In an aircraft's nose, a camera tilts from 20° up to 90° down and rolls 45° each way; this part carries the tilt motor and turns with the roll motor. Measured aft from the nose ring's front face, the tilt axis crosses at −7 mm and the roll motor's face is at 19.5 mm, 28 mm across, with four M2 threads on a 12 mm circle and a 5 mm hollow shaft. The tilt motor lies on its axis to port, from 7.1 to 15.1 mm off centre: a 20 mm bell, then a 14 mm base with two M2 threads 9 mm apart and a lead from its middle. The camera's holder reaches 10.6 mm to starboard. A fixed plate at 33 mm has a curved slot, 4 mm wide at 20 mm radius, for a roll stop. All must turn inside a 75 mm bore and, ahead of the ring, inside a dome of 40.7 mm inside radius, centred at 5 mm. Camera and filter weigh 15.5 g; the motors give 18 and 30 mN·m at peak. 100 a year.

The loads are tiny, so room and leads shape this part. Sintered PA12 makes cheeks, struts, motor seat and stops in one piece, built on its side so that the tilt motor's seat comes out flat and round.

Two cheeks, 22 mm apart inside, clear the holder by 0.4 mm to starboard. Windowed struts tie them to a 2.5 mm plate on the roll motor. The outside is trimmed to 70.8 mm, which leaves 2.1 mm all round in the bore.

The port cheek is thickened and open below. Motor, holder and camera are joined first and slide up together into an arched seat, and a 3 mm slot lets the motor's lead rise with them. The camera's leads leave through a 4.5 mm hole on the tilt axis in the other cheek, so tilting only twists them.

A 3 mm pin runs in the fixed plate's slot as roll stop. Another, 15.4 mm behind the tilt axis, stops the holder.

CAD program (FreeCAD, mm):

```python
"""Fork."""

import math

import FreeCAD as App
import Part
from FreeCAD import Vector

SLIP = 0.2
SEAM = 0.3
CLEAR = {1.6: 1.8, 2: 2.4, 2.5: 2.9, 3: 3.4}
TILT_Y = -7
LEAD_HOLE = 4.5
CHEEK_X, CHEEK_T, CHEEK_FRONT, FORK_HALF, FORK_R = 11, 2.5, -19, 13, 35.5
STRUT_KNEE, STRUT_T, FORK_WINDOW = (28.5, -3), 1.6, [(14.5, 6.5), (25, 6.5), (25, -1), (19, -6), (14.5, -1)]
FORK_BACK, ROLL_MOTOR_Y, BASE_Y, BASE_T = 17, 19.5, 33, 1.5
BELL_X, TILT_BELL, TILT_BASE, TILT_WALL = 7.1, (20, 5.5), (14, 2.5), 1.8                # the tilt motor lies on the axis, inside the port cheek
TILT_STATOR_HOLES = 9
TILT_LEAD_SLOT = (3, 5.5)               # open to the wall's lower edge: width, and depth from the motor's seat, with room for the lead's bend
TILT_STOP = (15.4, 1.6)
FORK_LEAD_Y = 12.8                      # where the leads come back through the cheeks
ROLL_MOTOR_D = 28
ROLL_BORE = 5
ROLL_ROTOR_HOLES = 12
ROLL_STOP_R = 20
ROLL_STOP_D = 3
SIDES = (1, -1)
X = Vector(1, 0, 0)
Y = Vector(0, 1, 0)


def prism(points, half):
    """A plan view: drawn in x and y, extruded up and down from the axis."""
    corners = [Vector(x, y, -half) for x, y in points]
    return Part.Face(Part.makePolygon(corners + corners[:1])).extrude(Vector(0, 0, 2 * half))


def arch(x, d, length, top=0):
    """A round-topped slot about the tilt motor, open below, extruded to port."""
    r, bottom = d / 2, -FORK_HALF - 1
    left, right = Vector(x, TILT_Y - r, top), Vector(x, TILT_Y + r, top)
    crown = Part.Arc(right, Vector(x, TILT_Y, top + r), left).toShape()
    legs = Part.makePolygon([left, Vector(x, TILT_Y - r, bottom), Vector(x, TILT_Y + r, bottom), right])
    return Part.Face(Part.Wire([crown] + legs.Edges)).extrude(X * length)


def boss(start, way, d, length):
    """A round boss or, cut, a plain hole."""
    start = Vector(*start)
    # the quarter turn keeps the cylinder's seam off the faces that are only partly round
    return Part.makeCylinder(d / 2, length, start, way).rotated(start, way, -90)


TILT_SEAT_X = BELL_X + TILT_BELL[1] + TILT_BASE[1]

outer, (knee_x, knee_y) = CHEEK_X + CHEEK_T, STRUT_KNEE
arm = [(CHEEK_X, CHEEK_FRONT), (outer, CHEEK_FRONT), (outer, CHEEK_FRONT + 1), STRUT_KNEE, (FORK_R, knee_y), (FORK_R, ROLL_MOTOR_Y), (CHEEK_X, ROLL_MOTOR_Y)]
pocket = [(outer, CHEEK_FRONT + 1 + 1.4 * STRUT_T), (knee_x - 0.4 * STRUT_T, knee_y + STRUT_T), (FORK_R, knee_y + STRUT_T),
          (FORK_R, FORK_BACK), (outer, FORK_BACK)]
window = prism(FORK_WINDOW, FORK_HALF)
window = window.makeFillet(1, [e for e in window.Edges if e.BoundBox.ZLength > FORK_HALF])
port = prism(arm, FORK_HALF).cut(prism(pocket, FORK_HALF - 1.2)).cut(window)
starboard = port.mirror(Vector(0, 0, 0), X)

# the roll motor's plate, with a tongue down to the roll stop
plate_r, tongue_r = ROLL_MOTOR_D / 2 + 1, 12 / 2
neck_z = -math.sqrt(plate_r ** 2 - tongue_r ** 2)
neck = [Vector(side * tongue_r, ROLL_MOTOR_Y, neck_z) for side in SIDES]
tip = [Vector(side * tongue_r, ROLL_MOTOR_Y, -ROLL_STOP_R) for side in SIDES]
plate = Part.Face(Part.Wire([
    Part.Arc(neck[0], Vector(0, ROLL_MOTOR_Y, plate_r), neck[1]).toShape(),
    Part.LineSegment(neck[1], tip[1]).toShape(),
    Part.Arc(tip[1], Vector(0, ROLL_MOTOR_Y, -ROLL_STOP_R - tongue_r), tip[0]).toShape(),
    Part.LineSegment(tip[0], neck[0]).toShape(),
])).extrude(Y * (FORK_BACK - ROLL_MOTOR_Y))
holes = [boss((0, FORK_BACK - 1, 0), Y, ROLL_BORE, ROLL_MOTOR_Y - FORK_BACK + 2)]
for i in range(4):
    a = math.radians(45 + 90 * i)
    holes.append(boss((ROLL_ROTOR_HOLES / 2 * math.cos(a), FORK_BACK - 1, ROLL_ROTOR_HOLES / 2 * math.sin(a)),
                      Y, CLEAR[2], ROLL_MOTOR_Y - FORK_BACK + 2))
plate = plate.cut(holes)

roll_stop = boss((0, ROLL_MOTOR_Y, -ROLL_STOP_R), Y, ROLL_STOP_D, BASE_Y + BASE_T + 1 - ROLL_MOTOR_Y)   # roll stop
roll_stop_root = boss((0, ROLL_MOTOR_Y, -ROLL_STOP_R), Y, 2 * ROLL_STOP_D, BASE_Y - 1 - ROLL_MOTOR_Y)
tilt_stop = boss((-CHEEK_X, TILT_Y + TILT_STOP[0], TILT_STOP[1]), X, 3, 3.5)      # tilt stop
bell, base = TILT_BELL[0] + 2 * SEAM, TILT_BASE[0] + SLIP

# the port cheek is thickened round the tilt motor
thickening = Part.makeBox(0.9, bell + 1.5, 2 * FORK_HALF, Vector(outer, TILT_Y - bell / 2, -FORK_HALF))
thickening = thickening.fuse(arch(outer, base + 2.4, TILT_SEAT_X + TILT_WALL - outer))
thickening = thickening.common(prism(arm, FORK_HALF))

fork = port.multiFuse([starboard, plate, roll_stop, roll_stop_root, tilt_stop, thickening]).removeSplitter()
fork = fork.common(boss((0, -50, 0), Y, 2 * FORK_R - 0.2, 100))

cuts = []
for d, end in ((bell, BELL_X + TILT_BELL[1] + SEAM), (base, TILT_SEAT_X)):   # the motor comes up from below, and seats in the arch
    cuts.append(arch(0, d, end))
for side in SIDES:
    y = TILT_Y + side * TILT_STATOR_HOLES / 2
    cuts.append(boss((TILT_SEAT_X, y, 0), X, CLEAR[2], TILT_WALL))
    cuts.append(boss((TILT_SEAT_X + TILT_WALL, y, 0), X, 4.6, FORK_R))   # for the driver
    cuts.append(boss((side * CHEEK_X, FORK_LEAD_Y, 0), X * side, LEAD_HOLE, CHEEK_T))
# the motor's lead rises with it in this slot, between the screws
cuts.append(arch(TILT_SEAT_X, TILT_LEAD_SLOT[0], TILT_LEAD_SLOT[1], top=0.5))
cuts.append(boss((-CHEEK_X, TILT_Y, 0), X * -1, LEAD_HOLE, CHEEK_T))   # the camera's leads lie on the axis, and only twist
for tool in cuts:
    fork = fork.cut(tool)

result = fork.removeSplitter()
Part.show(result)
```
